- This lever sits on a trolley's front axle. It moves both wheels' tie rods and limits the steering angle.
- Datum: its vertical turning axis. It is carried by a sleeve, 40 mm in diameter.
- Both tie rods share one upright M10 bolt, 60 mm ahead of the axis, one rod above the lever and one below.
- Two upright 16 mm stop pins stand 45 mm to the left and right of the axis.
- Travel must end on them at 45 degrees each way.
- Loads: 2 kN from one rod when a wheel is struck; 60 N·m when the rider pulls hard against a stop.
- Needed: 200 a year. Mud and rain.

Lever and steering stop fit in one flat plate, so I laser-cut it from 8 mm S355 and weld it to the sleeve through a 40.2 mm hole.

Towards the rods it tapers from a radius of 28 mm round the sleeve to 14 mm round the 10.2 mm bolt hole. A struck wheel bends it with 2 kN × 60 mm = 120 N·m. At the weakest section, across the sleeve's hole, that is about 46 MPa.

Behind the axis the plate spreads into a tail. Its two edges run parallel to lines at 45 degrees, set back by 8 mm, the stop pins' radius. At full lock an edge therefore lies flat along its pin. The tail reaches about 8 mm past the pin's middle, so contact stays at the full 45 mm lever and a 60 N·m pull presses with 1.3 kN. At that angle the front of the lever still clears the other pin by about 2 mm.

The model, in build123d:

```python
"""Relay arm."""

from math import acos, degrees
from build123d import *

SIDES = NEAR, FAR = -1, 1
PLATE = 8
WELD_FIT = 0.2  # play of a piece that is welded into a hole
BOSS_D = 40
RELAY_ARM = 60
LOCK = 45
STOP_Y = 45
STOP_D = 16


def holes(points, d):
    """Round holes in the open sketch."""
    with Locations(*points):
        Circle(d / 2, mode=Mode.SUBTRACT)


def outline(points, mode=Mode.ADD):
    """A polygon in the open sketch, whichever way round its corners are given."""
    points = [tuple(p)[:2] for p in points]
    area = sum(a[0] * b[1] - b[0] * a[1] for a, b in zip(points, points[1:] + points[:1]))
    Polygon(*(points if area > 0 else points[::-1]), align=None, mode=mode)


def link(a, ra, b, rb):
    """Two circles and the web between their tangents, in the open sketch."""
    a, b = Vector(a), Vector(b)
    turn = degrees(acos((ra - rb) / (b - a).length))
    left, right = ((b - a).normalized().rotate(Axis.Z, k * turn) for k in SIDES)
    outline([a + left * ra, b + left * rb, b + right * rb, a + right * ra])
    for centre, r in ((a, ra), (b, rb)):
        with Locations(centre):
            Circle(r)


edge = [Vector(r, -STOP_D / 2).rotate(Axis.Z, 90 - LOCK) for r in (15, STOP_Y + 8)]
with BuildPart() as arm:
    with BuildSketch():
        link((0, 0), 28, (-RELAY_ARM, 0), 14)
        outline(edge + [(STOP_Y + 3, 16), (STOP_Y + 3, -16)] + [(p.X, -p.Y) for p in edge[::-1]])
        holes([(0, 0)], BOSS_D + WELD_FIT)
        holes([(-RELAY_ARM, 0)], 10.2)
    extrude(amount=PLATE)

result = arm.part
```
